Please design the part that keeps a drive chain from walking off the side of a hose reel. The chain runs round a toothed ring bolted to the reel's flange, and its link plates reach radius 829 from the reel's axis.

Your part lies on a spacer ring of radii 770 to 806, whose outer face stands 4 mm beyond the chain's flank. Everything is held by 28 M8 bolts, equally spaced on radius 790, the first 10.6° from the reel's horizontal. They come in from your side. A fixed plate stands 22 mm outside the spacer's face, from radius 810 outward, and a fixed hood passes round the chain at radius 838. The reel turns at about 8 rpm in salt spray. The part carries no drive load, only the chain's occasional sideways rub. We need 20 a year.

The part has to overlap the chain's edge and otherwise stay out of the way. A flat ring does that. Its outer radius of 832 stands 3 mm past the link plates, so a chain that drifts sideways meets a flat face, and it stays 6 mm inside the hood.

I cut it by laser from 8 mm aluminium 5052-H32 and paint it. At that thickness it leaves 14 mm to the fixed plate for the reel's run-out. The bolt heads stand further out but end at about radius 798, inside the plate's edge.

The bore matches the spacer's at 770. That leaves 15.5 mm of metal inside each bolt hole. The 28 holes are 9 mm, which gives the M8 bolts room through a stack of large rings. Beyond the spacer only 26 mm overhangs, so the rim stays stiff without a fold or rib.

CAD program (FreeCAD, mm):

```python
"""Guard ring."""

import FreeCAD as App
import Part
from FreeCAD import Vector
from math import cos, radians, sin

RING_IN = 770
RING_BOLT_R = 790
RING_OUT = 832
RING_T = 8
RING_BOLTS = 28
RING_CLOCK = 10.6


def polar(r, angle):
    return r * cos(radians(angle)), r * sin(radians(angle))


def circle_of(r, count, start=0):
    return [polar(r, start + 360 * k / count) for k in range(count)]


def disc(d, t, holes=()):
    """A flat piece on z = 0; holes are (diameter, centres)."""
    body = Part.makeCylinder(d / 2, t)
    for hole_d, centres in holes:
        body = body.cut([Part.makeCylinder(hole_d / 2, t + 2, Vector(x, y, -1)) for x, y in centres])
    return body


outer = RING_OUT
t = RING_T

result = disc(2 * outer, t, [(2 * RING_IN, [(0, 0)]), (9, circle_of(RING_BOLT_R, RING_BOLTS, RING_CLOCK))])
Part.show(result)
```
